A rider steers a show chair by pressing on a hand rest that sits on a force sensor. If the rider leans on it, something else must take the load before the sensor is harmed. Two such pieces stand side by side. Heights are from the top of the flat bar in the armrest.

- The bar below is aluminium, 12.7 mm thick, with a 5.5 mm hole through it at each place.
- Above it lie a board and a pad, up to 36 mm high, with 8.1 mm holes on the same centres.
- The sensor is 12 mm high and stands on two aluminium sleeves, 36 mm long, which pass through pad and board onto the bar.
- The underside of the rest's aluminium plate is at 48 mm when unloaded. It sinks here by about 1 mm for every 140 N.
- Normal steering, up to 100 N, must not touch the stop; it must touch before 200 N.
- Worst load: 450 N, possibly on one stop alone.
- Two a year.

The length does the work. Steering at 100 N sinks the plate by 0.7 mm and 200 N by 1.4 mm, so the stop must end between those. I make it 47 mm long, which leaves a 1 mm gap that closes at about 140 N.

The diameter is 8 mm, which slides through the 8.1 mm holes in board and pad. The stop therefore stands on the solid bar, as the sensor's sleeves do, and the soft pad has no influence on the gap. An M5 thread 14 mm deep in the lower end takes a screw from under the bar.

Turned 6061-T6 is ample. Around the thread about 31 mm² remain, so 450 N on one stop gives 15 MPa. Turning also faces both ends square, which the gap depends on.

The part in build123d (millimetres):

```python
"""Overload stop. The rest's plate bends onto it from about 140 N downward."""

from build123d import *

PITCH = {3: 0.5, 4: 0.7, 5: 0.8, 6: 1, 8: 1.25, 10: 1.5}
SLEEVE_D = 8
END_THREAD = 14
BOARD_T = 12
PAD = (272, 82, 24)
PAD_TOP = BOARD_T + PAD[2]
SENSOR = (70, 66, 12)
OVERLOAD_GAP = 1
CARRIER_Z = PAD_TOP + SENSOR[2]
UP = (0, 0, 1)
ON_FACE = (Align.CENTER, Align.CENTER, Align.MIN)


def facing(point, way, across=None):
    """The place at a point whose z axis runs along way."""
    return Plane(origin=point, z_dir=way, x_dir=across).location


def drill(points, way, d, depth):
    with Locations(*[facing(p, way) for p in points]):
        Cylinder(d / 2, depth, align=ON_FACE, mode=Mode.SUBTRACT)


def tap(points, way, m, depth):
    """A blind thread, with its core hole three pitches deeper."""
    drill(points, way, m - PITCH[m], depth + 3 * PITCH[m])
    drill(points, way, m, depth)


with BuildPart() as stop:
    Cylinder(SLEEVE_D / 2, CARRIER_Z - OVERLOAD_GAP, align=ON_FACE)
    tap([(0, 0, 0)], UP, 5, END_THREAD)

result = stop.part
```
